- Body-side half of a folding drone arm's joint. Datum: centre of the joint face, x outward, y sideways, z up, mm.
- Arm tube: 34.9 outside, ending at x = −25, with 3.2 rivets through its sides at x = −42. A clamp ring, 10 wide with a 37.3 bore, grips the rear end.
- Other half: tongue 9.9 thick on an upright 4 × 24 dowel at (−7, 16), which must stay put; opposite it, a lug 9.9 thick and 3 long. It folds 125° to a stop.
- Locking sleeve: bores 43.5 and, at its lip, 40.4. The lip pulls outward on a rearward-facing 30° cone, and slides back 42 to unlock.
- A 21.8 liner with a 6.1 round key, 9.5 below the axis, carries hose and leads through.
- Load: 150 N upward, 283 outboard of the face, so 42 N m there.
- Spray, grit. 400 a year.

Most surfaces share the arm's axis, so I turn the part first and mill the fork afterwards. The sleeve rubs on the cone at every fold, so I choose 7075-T6 for its hardness. Bare, it would pit in the spray, so it is black anodised.

The knuckle is 43.3 mm across, a close fit in the sleeve. Behind the cone the body drops to 39 mm, so the 40.4 mm lip slides back freely. That leaves a 1.95 mm wall round the tube, which sees 150 N × 308 mm/2,003 mm³ = 23 MPa. The rivets sit at the sides, near the neutral axis, and are countersunk. Their heads are 120° and would bear on their rims alone in 90° seats, which are 0.5 mm deeper, so I cut the seats at 120°, 5.8 mm across.

A 10 mm slot forms two ears for the tongue, and a groove 3.5 mm deep takes the lug. The 3.98 mm holes grip the dowel. A relief clears the other half's swing, and its last flank is the 125° stop. One 20 mm slit lets the clamp ring close the rear end on the tube.

The part in build123d (millimetres):

```python
"""Inner hinge. The half with two ears, the groove and the sleeve's shoulder; the joint face is x = 0."""

import math
from build123d import *

LEAD_IN = 0.5
TUBE_SEAT = 35.1
PIN_X, PIN_Y, PIN_D, PIN_L, FOLD = -7, 16, 4, 24, 125  # the pin's place from the joint face and the arm's axis, its size, and the fold in degrees
PIN_FACE_D = 7  # spot face, with which the pin is pressed flush
KNUCKLE_D, KNUCKLE_L, HINGE_D, HINGE_BORE = 43.3, 13, 39, 22
SHOULDER_ANGLE, RIM_CHAMFER = 30, 1.5  # the cone behind the inner knuckle, and the mouth of its bore
LINER_KEY_D = 6.35
LINER_KEY_L = 3
LINER_KEY_Z = 9.5
INNER_L = 73
INNER_SEAT = 25
INNER_RIVET_X = -42
RIVET_D, RIVET_HEAD, RIVET_ANGLE = 3.3, 5.8, 120  # the hole for a 3.2 rivet to ISO 15984, which swells to fill it, and the seat for its head
FORK_W = 10
FORK_DEPTH = 16.5
LUG_L = 3
PINCH_D = 37.3
PINCH_L = 10
SLIT_W = 2
SLIT_L = 20
SUB, BASE = Mode.SUBTRACT, (Align.CENTER, Align.CENTER, Align.MIN)


def polar(r, angle):
    return r * math.cos(math.radians(angle)), r * math.sin(math.radians(angle))


def both_sides(half):
    return [*half, *((-x, y) for x, y in reversed(half))]


def rod(d, a, b, mode=Mode.ADD):
    """A round boss or hole from a to b."""
    way = Vector(b) - Vector(a)
    add(Solid.make_cylinder(d / 2, way.length, Plane(a, z_dir=way)), mode=mode)


def block(x, y, z, mode=Mode.ADD):
    add(Solid.make_box(x[1] - x[0], y[1] - y[0], z[1] - z[0], Plane((x[0], y[0], z[0]))), mode=mode)


def holes(d, places, z0, z1, mode=SUB):
    with Locations(*[(x, y, z0) for x, y in places]):
        Cylinder(d / 2, z1 - z0, align=BASE, mode=mode)


def countersink(d, at, into, angle=90):
    """A cone of that angle, d across at the mouth: a countersink or a bore's lead-in."""
    add(Solid.make_cone(d / 2, max(d / 2 - 2, 0.5), min(2, d / 2 - 0.5) / math.tan(math.radians(angle / 2)), Plane(at, z_dir=into)), mode=SUB)


def chamfered(steps):
    """Corners (radius, place) of a turned outline given as (diameter, place) or (diameter, place, chamfer)."""
    points, out = [Vector(s[0] / 2, s[1]) for s in steps], []
    for k, (p, s) in enumerate(zip(points, steps)):
        out += [p + (q - p).normalized() * s[2] for q in (points[k - 1], points[(k + 1) % len(points)])] if len(s) > 2 else [p]
    return [(p.X, p.Y) for p in out]


def turned(steps, axis=Axis.Z, mode=Mode.ADD):
    with BuildSketch(Plane.XZ) as section:
        with BuildLine():
            Polyline([p if axis == Axis.Z else p[::-1] for p in chamfered(steps)], close=True)
        make_face()
    revolve(section.sketch, axis, mode=mode)


def outline(points, radius=0, plane=Plane.XY):
    with BuildSketch(plane) as shape:
        with BuildLine():
            Polyline(points, close=True)
        make_face()
        if radius:
            fillet(shape.vertices(), radius)
    return shape.sketch


def rivet_holes(x, d, sides=(-1, 1)):
    for s in sides:
        rod(RIVET_D, (x, 0, 0), (x, s * (d / 2 + 1), 0), SUB)
        countersink(RIVET_HEAD + 0.4 * math.tan(math.radians(RIVET_ANGLE / 2)), (x, s * (d / 2 + 0.2), 0), (0, -s, 0), RIVET_ANGLE)


def shoulder(d):
    """The corner of that diameter on the cone against which the sleeve's lip pulls."""
    return d, -KNUCKLE_L - (KNUCKLE_D - d) / 2 / math.tan(math.radians(SHOULDER_ANGLE))


INNER_TURNED = ((TUBE_SEAT, -INNER_L, 0.4), (PINCH_D, -INNER_L, 0.3), (PINCH_D, PINCH_L - INNER_L), (HINGE_D, PINCH_L - INNER_L), shoulder(HINGE_D), shoulder(KNUCKLE_D),
                (KNUCKLE_D, 0, 0.3), (HINGE_BORE, 0, RIM_CHAMFER), (HINGE_BORE, -INNER_SEAT, 2), (TUBE_SEAT, -INNER_SEAT))
NOTCH_R = 3.3


def socket_slit(x):
    with BuildSketch() as slit:
        with Locations((x, 0)):
            SlotOverall(2 * SLIT_L, SLIT_W)
    extrude(slit.sketch, HINGE_D, mode=SUB)


def fold_relief():
    """What the outer half's face sweeps through about the pin; its last flank is the stop."""
    def at(out, along):
        return PIN_X + polar(out, FOLD)[0] + polar(along, FOLD + 90)[0], PIN_Y + polar(out, FOLD)[1] + polar(along, FOLD + 90)[1]
    reach = -PIN_X
    with BuildSketch() as relief:
        with BuildLine():
            ThreePointArc(at(reach, reach), at(reach + NOTCH_R, reach + NOTCH_R), at(reach + 2 * NOTCH_R, reach))
            Polyline(at(reach + 2 * NOTCH_R, reach), at(reach + 2 * NOTCH_R, -4), (5, PIN_Y + 14), (5, PIN_Y), (0, PIN_Y))
            CenterArc((PIN_X, PIN_Y), reach, 0, FOLD)
            Line(at(reach, 0), at(reach, reach))
        make_face()
    return relief.sketch


with BuildPart() as part:
    turned(INNER_TURNED, Axis.X)
    block((-FORK_DEPTH, 0), (0, 30), (-FORK_W / 2, FORK_W / 2), SUB)
    block((-LUG_L - 0.5, 0), (-30, 0), (-FORK_W / 2, FORK_W / 2), SUB)
    mouth = [(x, z) for z, x in both_sides(((FORK_W / 2, -LEAD_IN), (FORK_W / 2 + LEAD_IN, 0)))]
    extrude(outline(mouth, 0, Plane.XZ), 30, both=True, mode=SUB)
    rod(LINER_KEY_D, (0, 0, -LINER_KEY_Z), (-FORK_DEPTH - LINER_KEY_L, 0, -LINER_KEY_Z), SUB)
    extrude(fold_relief(), 30, both=True, mode=SUB)
    holes(PIN_D - 0.02, [(PIN_X, PIN_Y)], -30, 30)
    holes(PIN_FACE_D, [(PIN_X, PIN_Y)], PIN_L / 2, 30)
    countersink(PIN_D + 2 * LEAD_IN, (PIN_X, PIN_Y, PIN_L / 2), (0, 0, -1))
    socket_slit(-INNER_L)
    rivet_holes(INNER_RIVET_X, HINGE_D)

result = part.part
```
